In a servo's gear train this pinion takes about 37 mN m at stall from a brass wheel fixed to it and passes it on, turning at up to 690 rpm on a hardened 1.18 mm pin in grease. Its lower end stands on a fixed plastic face, the datum. The brass wheel's hub has a 2.4 mm bore from 0.2 to 1.9 mm; the driven steel wheel, with 32 teeth, module 0.3, 20 degrees and shift -0.45, lies from 2.25 to 4.05 mm at 6.3 mm centres; a fixed boss ends the room at 4.35 mm, and 0.2 mm of end float is wanted. The yearly quantity is 30,000.

The tooth force is 37 / 1.5 = 25 N on a face of only 1.8 mm, so the pinion is 42CrMo4 bar in its tempered state. It is turned, reamed to 1.2 H7, hobbed, tumbled, and phosphated to hold grease.

Ten teeth with a shift of +0.45 suit the 6.3 mm centres. They are 2.15 mm long and start right at the hub, whose end face they rest on.

Below them a knurled spigot of 2.42 mm presses into the 2.4 mm hub. It is just under the 2.52 mm root diameter, so the hob runs out freely over it. At 1.9 mm long it passes through the hub by 0.2 mm, so the steel end takes the thrust and the brass wheel does not rub on the plastic.

At the other end a 1.8 mm collar, 0.1 mm high, keeps the teeth off the boss. The total of 4.15 mm leaves the 0.2 mm float.

CAD program (build123d, mm):

```python
"""Second pinion, drawn spigot up: z = 0 is the collar's end, uppermost in the servo, and the end that stands on the datum is at z = 4.15."""

from math import acos, cos, pi, radians, sin, tan
from typing import NamedTuple
from build123d import *

TOP_SEAM = 16
LEAD_IN = 0.3
DECK_TOP = TOP_SEAM
PRESSURE_ANGLE = 20


class Gear(NamedTuple):
    module: float
    teeth: int
    shift: float
    backlash: float

    @property
    def tip_r(self):
        return self.module * (self.teeth / 2 + 1 + self.shift)

    @property
    def root_r(self):
        return self.module * (self.teeth / 2 - 1.25 + self.shift)


def stage(module, pinion, wheel, shift, backlash):
    """A pinion, its wheel and their centre distance; the wheel's teeth give the backlash."""
    return Gear(module, pinion, shift, 0), Gear(module, wheel, -shift, backlash), module * (pinion + wheel) / 2


PINION_2, WHEEL_3, _ = stage(0.3, 10, 32, 0.45, 0.04)
BREAK = 0.1
LEVEL_GAP = 0.35
THRUST_D, THRUST_H, TOP_THRUST_H = 1.8, 0.2, 0.1  # collars that keep the ends of the teeth from rubbing
WHEEL_1_T, WHEEL_2_T, WHEEL_3_T, WHEEL_4_T = 1, 1.2, 1.8, 2.8
WHEEL_1_Z = DECK_TOP + THRUST_H
WHEEL_2_Z = WHEEL_1_Z + WHEEL_1_T + LEVEL_GAP
WHEEL_4_Z = WHEEL_2_Z + WHEEL_2_T + LEVEL_GAP
WHEEL_3_Z = WHEEL_4_Z + WHEEL_4_T + LEVEL_GAP
GEARS_TOP = WHEEL_3_Z + WHEEL_3_T + TOP_THRUST_H
HOOD_Z = 20
HAT_Z = WHEEL_3_Z - LEVEL_GAP
SPIGOT_2 = 2.4
PRESS = 0.02
PIN_BORE = 1.2


def level(z):
    return Plane.XY.offset(z)


def turned(profile):
    """The half section of a round piece, from (radius, z) points."""
    with BuildSketch(Plane.XZ) as half:
        Polygon(*profile, align=None)
    return half.sketch


def tooth_gaps(gear):
    """The involute gaps of a spur gear with a tooth on +X."""
    angle = radians(PRESSURE_ANGLE)
    base_r = gear.module * gear.teeth / 2 * cos(angle)
    half_tooth = (pi / 2 + 2 * gear.shift * tan(angle) - gear.backlash / gear.module) / gear.teeth + tan(angle) - angle

    def flank(r, side, out=1):
        roll = acos(min(base_r / r, 1))
        turn = side * (pi / gear.teeth - half_tooth + tan(roll) - roll)
        return out * r * cos(turn), out * r * sin(turn)

    start_r, end_r = max(base_r, gear.root_r), gear.tip_r + 0.02 * gear.module
    with BuildSketch() as gap:
        with BuildLine():
            for side in (1, -1):
                if start_r > gear.root_r:
                    Line(flank(gear.root_r, side), flank(start_r, side))
                ThreePointArc(*(flank(r, side) for r in (start_r, (start_r + end_r) / 2, end_r)))
            ThreePointArc(flank(gear.root_r, 1), (gear.root_r, 0), flank(gear.root_r, -1))
            Polyline(flank(end_r, 1), flank(end_r, 1, 1.15), flank(end_r, -1, 1.15), flank(end_r, -1))
        make_face()
    with BuildSketch() as gaps:
        with PolarLocations(0, gear.teeth, start_angle=180 / gear.teeth):
            add(gap.sketch)
    return gaps.sketch


def collar(low, high):
    return [(THRUST_D / 2, low), (THRUST_D / 2, high)]


def rim(gear, low, high):
    return [(gear.tip_r - BREAK, low), (gear.tip_r, low + BREAK), (gear.tip_r, high - BREAK), (gear.tip_r - BREAK, high)]


def spigot(d, low, high):
    """A knurled press seat, with its lead-in at the top."""
    r = (d + PRESS) / 2
    return [(r, low), (r, high - LEAD_IN), (r - BREAK, high)]


PINION_2_H = GEARS_TOP - HOOD_Z
TEETH_2 = (TOP_THRUST_H, GEARS_TOP - HAT_Z)
PINION_2_STEPS = [*collar(0, TOP_THRUST_H), *rim(PINION_2, *TEETH_2), *spigot(SPIGOT_2, TEETH_2[1], PINION_2_H)]
gear = PINION_2
steps = PINION_2_STEPS
teeth = TEETH_2

r, height = PIN_BORE / 2, steps[-1][1]
with BuildPart() as pinion:
    revolve(turned([(r, BREAK), (r + BREAK, 0), *steps, (r + BREAK, height), (r, height - BREAK)]))
    with BuildSketch(level(teeth[0])):
        add(tooth_gaps(gear))
    extrude(amount=teeth[1] - teeth[0], mode=Mode.SUBTRACT)

result = pinion.part
```
